A hand bar beyond the patient's head slides in and out on two 20 mm steel rods. We need the guide for one rod; 600 a year.

Datum is the head section's hinge axis, with distances measured towards the head. The guide is fixed along the outer face of an 8 mm steel side plate that ends at 585 mm. A 6 mm lock pin crosses plate, guide and rod at 545 mm. With the bar fully out, the rod's inner end is at 407 mm. A plastic bearing collar of 28.4 mm bore and 34 mm outside diameter slips 10 mm over the guide's outer end, and an M3 screw from below holds it at the middle of that length.

Each rod takes 445 N of pull, and 43 Nm of bending because the hands are up to 97 mm above it.

The collar decides the outside, 28 mm round. With a 3.5 mm wall the bore is 21 mm, so the rod slides with 0.5 mm all round and the closer-fitting collar guides it at the mouth. The wall also gives the M3 screw more than a diameter of thread.

The guide runs from 400 to 598 mm. At full reach the rod's end still lies 7 mm inside it, so the rod's bending is always spread over at least 190 mm. The outer end stands 13 mm beyond the side plate, so the 34 mm collar can slip on without meeting the plate.

A 6.2 mm cross hole takes the lock pin. The pull presses on two walls: 445 / (2 × 3.5 × 6) = 11 MPa.

It is sawn from S355 tube, drilled, tapped, and welded along the plate. Bore and thread are masked for powder coating.

CAD program (CadQuery, mm):

```python
"""Guide tube. Y = 0 is at the hinge axis and the head lies towards -Y; X and Z start from the tube's own axis, with Z up."""

import cadquery as cq

GUIDE_TUBE = (28, 3.5)
ROD_D = 20
ROD_PIN = 545
GUIDE = (400, 598)
COLLAR = (17, 14.2, ROD_D / 2 + 0.15, 10, 4)  # radii outside, on the tube and round the rod; depth; lip

diameter, wall = GUIDE_TUBE
start = -GUIDE[1]
end = -GUIDE[0]

tube = (
    cq.Workplane("XZ", origin=(0, end, 0))
    .circle(diameter / 2)
    .circle(diameter / 2 - wall)
    .extrude(end - start)
)

pin_hole = (
    cq.Workplane("YZ", origin=(0, -ROD_PIN, 0))
    .circle(6.2 / 2)
    .extrude(diameter, both=True)
)
collar_hole = (
    cq.Workplane("XY", origin=(0, COLLAR[3] / 2 - GUIDE[1], 0))
    .circle(3 / 2)
    .extrude(-20)
)

result = tube.cut(pin_hole).cut(collar_hole)
```
